In a right-angle receptacle, the top row's contact joins a backplane pin to a plated hole in the card, carrying 1 A at -55 to 125 °C. Taking the pin's axis at the socket face as datum, the pin is 0.5 mm square, reaches 5 to 8 mm deep and may sit 0.05 mm high or low behind a front wall that ends at 0.85 mm; the hole, 0.65 to 0.80 mm wide, is centred 21.5 mm back, in a card 1.6 to 2.4 mm thick whose face lies 9.4 mm below. It enters from the rear into a plastic passage, 0.42 mm wide and 1.40 mm high at the front wall and opening 0.5° a side, whose floor ends at 20.55 mm and roof at 22.1 mm; its corners are chamfered 0.07 mm to centre the contact, and the pin's own channel, 0.65 mm wide and 0.60 mm high at its window in the front wall, runs back through its middle; the roof presses it into the card with up to 35 N, the pin drags it either way with 0.45 N, and 3 million are needed a year.

The 35 N press load settles the strip. The leg stands about 10.3 mm from heel to card; at 1.1 mm wide and 0.38 mm thick, in phosphor bronze, it buckles at about 51 N with pinned ends. Strip of 0.20 mm would give about 7.5 N and fail.

The contact is therefore one flat blank, stamped and coined in a progressive die, then plated: gold on the beams, tin on the tail, nickel under both. It turns the corner without a bend, and its heel sits under the roof in line with the leg.

Two beams form a fork with domes 0.18 mm apart, so the pin spreads each by 0.16 mm. Their tips start 1.25 and 2.05 mm deep, clear of the front wall. A long pin that sits 0.05 mm high or low reaches 0.30 mm from the axis and can rub near the root, where the slot's half-height is 0.28 mm. The pin gives way by that 0.02 mm: as a bronze cantilever 0.5 mm square, touched 7.5 mm out, it needs only 3 × 110,000 × 0.0052 / 7.5³ × 0.02 = 0.08 N. Both domes stay on it, since the slacker beam is still spread by about 0.11 mm.

Two barbs bite into the floor against the pin's push, and a 0.25 mm step behind the floor's end stops forward pull. The tail is a slotted eye, 0.93 mm wide, which closes to suit the range of holes.

CAD program (CadQuery, mm):

```python
"""Contact E."""

from math import radians, tan
import cadquery as cq

PITCH = 2.0
ROWS = 5
ROW_A_Y, TAIL_A_AT = 1.4, 13.5
ROW_Y = [ROW_A_Y + i * PITCH for i in range(ROWS)]
TAIL_AT = [TAIL_A_AT + i * PITCH for i in range(ROWS)]
LENGTH = 22.7
DRAFT = 0.5
SEAT_END = 12.8
FIN_END = [SEAT_END] + [depth + 1.05 for depth in TAIL_AT[:-1]] + [LENGTH - 0.6]
FRONT_WALL = 0.85  # it hides the beams' tips
GROOVE_H = 1.4
STRIP, CORNER_R = 0.38, 0.05
BEAMS = {1: (2.0, 0.73), -1: (2.8, 0.66)}  # upper and lower: the crest's depth, staggered to ease mating, and the root's outer edge
CREST_Y, CREST_R, APEX_Y = 0.09, 1.0, 0.06  # a pin spreads each beam by 0.16, against 0.45 N on a coined dome
TIP_Y, RAMP_L = (0.32, 0.39), 0.75  # the tips open wider than the window, and clear the grooves with the pin at its side
NECK_Y, NECK_L, BACK_Y, BACK_L = 0.23, 0.55, 0.58, 2.2  # a corner of the inner edge and one of the outer, behind the crest
ROOT_Y, ROOT_AT, CROTCH_Y, CROTCH_AT = 0.28, 7.8, 0.15, 8.4  # the slot clears the longest pin's shank if that is centred (one 0.05 high or low can rub near the root), and ends behind its point
BODY_AT = (8.3, 9.0)  # here it rises to the grooves' full height, which it keeps to the heel
BARBS, BARB_L = [(9.8, 0.05), (10.6, 0.08)], 0.25  # each barb's depth, and its bite: the second cuts below the first one's track
STOP_H = 0.25  # the step that meets the floor's end
LEG_W, LEG_R, SHOULDER_Y = 1.1, 0.3, 1.05
TAIL_L, EYE_Y = 3.55, -0.95
WAIST_Y, WAIST_W, COIN_Y, COIN_R = 0.65, 0.56, 0.35, 0.12  # below COIN_Y the flanks are coined round, to suit the hole
SHANK_W, POINT, POINT_ANGLE = 0.48, (0.15, 0.2), 15
TAIL = [(COIN_Y, WAIST_W), (0.15, WAIST_W, 0.5), (EYE_Y, 1.06, 2.5), (-2.15, SHANK_W, 1)]  # height, width, radius; rounded, the eye is 0.93 wide
EYE = [(-0.05, 0.12, 0.06), (EYE_Y, 0.36, 2), (-1.8, 0.12, 0.06)]  # a tail goes in with 20 to 30 N, and holds 10 N or more
SIDE = cq.Plane(origin=(0, 0, 0), xDir=(0, 1, 0), normal=(-1, 0, 0))  # sketches in (y, depth)
UNDER = cq.Plane(origin=(0, 0, 0), xDir=(1, 0, 0), normal=(0, 1, 0))  # sketches in (x, depth)


def outline(corners):
    """A sketch from corners (u, v), or (u, v, radius) where they are rounded."""
    points = [corner[:2] for corner in corners]
    sketch = cq.Sketch().polygon(points + points[:1])
    for u, v, radius in (corner for corner in corners if len(corner) == 3):
        sketch = sketch.vertices(cq.selectors.NearestToPointSelector((u, v, 0))).fillet(radius).reset()
    return sketch


def drafted(length):
    return length * tan(radians(DRAFT))


def groove_y(depth):
    """How far a passage's floor and roof lie from its axis."""
    return GROOVE_H / 2 + drafted(depth - FRONT_WALL)


def fork_slot():
    """The beams' inner edges, from the upper tip round the crotch to the lower tip."""
    upper, lower = ([(side * TIP_Y[0], crest - RAMP_L), (side * APEX_Y, crest, CREST_R), (side * NECK_Y, crest + NECK_L, CREST_R),
                     (side * ROOT_Y, ROOT_AT, CREST_R), (side * CROTCH_Y, CROTCH_AT, CROTCH_Y)] for side, (crest, _) in BEAMS.items())
    return upper + lower[::-1]


def outer_edge(side):
    """From a beam's tip to where the body fills the grooves."""
    crest, root = BEAMS[side]
    return [(side * TIP_Y[1], crest - RAMP_L, CORNER_R), (side * BACK_Y, crest + BACK_L), (side * root, ROOT_AT), (side * root, BODY_AT[0]),
            (side * groove_y(BODY_AT[1]), BODY_AT[1])]


def leg_edge(row, side):
    """From the shoulder to where the coining begins; side -1 is the front edge."""
    return placed(row, side, [(SHOULDER_Y, LEG_W, CORNER_R), (WAIST_Y, WAIST_W, LEG_R), (COIN_Y, WAIST_W)])


def placed(row, side, shape):
    """One edge of a shape that is given as heights above the card and widths."""
    return [(y - ROW_Y[row], TAIL_AT[row] + side * width / 2, *radius) for y, width, *radius in shape]


def eye(row):
    return placed(row, -1, EYE) + placed(row, 1, EYE)[::-1]


def front_edge(row):
    """From the lower tip past the barbs and the stop, and down the leg. Row A's stop is its shoulder too."""
    corners = outer_edge(-1)
    for depth, bite in BARBS:
        corners += [(-groove_y(depth - BARB_L), depth - BARB_L), (-groove_y(depth) - bite, depth), (-groove_y(depth), depth)]
    floor = -groove_y(FIN_END[row])
    corners += [(floor, FIN_END[row]), (floor - STOP_H, FIN_END[row], CORNER_R)]
    leg = [(floor - STOP_H, TAIL_AT[row] - LEG_W / 2, LEG_R), *leg_edge(row, -1)]
    return corners + (leg if row else leg[-1:])


def top_edge(row):
    """From the upper tip to the heel, on which the roof presses."""
    heel = TAIL_AT[row] + LEG_W / 2
    return outer_edge(1) + [(groove_y(heel), heel, CORNER_R)]


def tail(row):
    """An eye of the needle, with round flanks and a point that tapers both ways."""
    shape = [*TAIL, (-TAIL_L, SHANK_W)]
    pin = (
        cq.Workplane(SIDE)
        .placeSketch(outline(placed(row, -1, shape) + placed(row, 1, shape)[::-1]))
        .extrude(STRIP / 2, both=True)
        .edges()
        .filter(lambda edge: edge.BoundingBox().ylen > CORNER_R)
        .fillet(COIN_R)
    )
    needle_eye = cq.Workplane(SIDE).placeSketch(outline(eye(row))).extrude(STRIP, both=True)
    height = TAIL_L + COIN_Y
    flare = 2 * height * tan(radians(POINT_ANGLE))
    point = (
        cq.Workplane(UNDER)
        .workplane(offset=-TAIL_L - ROW_Y[row])
        .center(0, TAIL_AT[row])
        .rect(*POINT)
        .workplane(offset=height)
        .rect(POINT[0] + flare, POINT[1] + flare)
        .loft()
    )
    return pin.cut(needle_eye).intersect(point)


row = 4

# A dome on each crest
domes = (
    cq.Workplane("XY")
    .pushPoints([(0, side * (CREST_Y + CREST_R), -crest) for side, (crest, _) in BEAMS.items()])
    .sphere(CREST_R)
    .intersect(cq.Workplane("XY").box(STRIP, 2 * TIP_Y[0], LENGTH))
)

# Fork, body and leg, and the tail
fork = (
    cq.Workplane(SIDE)
    .placeSketch(outline(front_edge(row) + (top_edge(row) + leg_edge(row, 1))[::-1] + fork_slot()))
    .extrude(STRIP / 2, both=True)
)

result = domes.union(fork).union(tail(row))
```
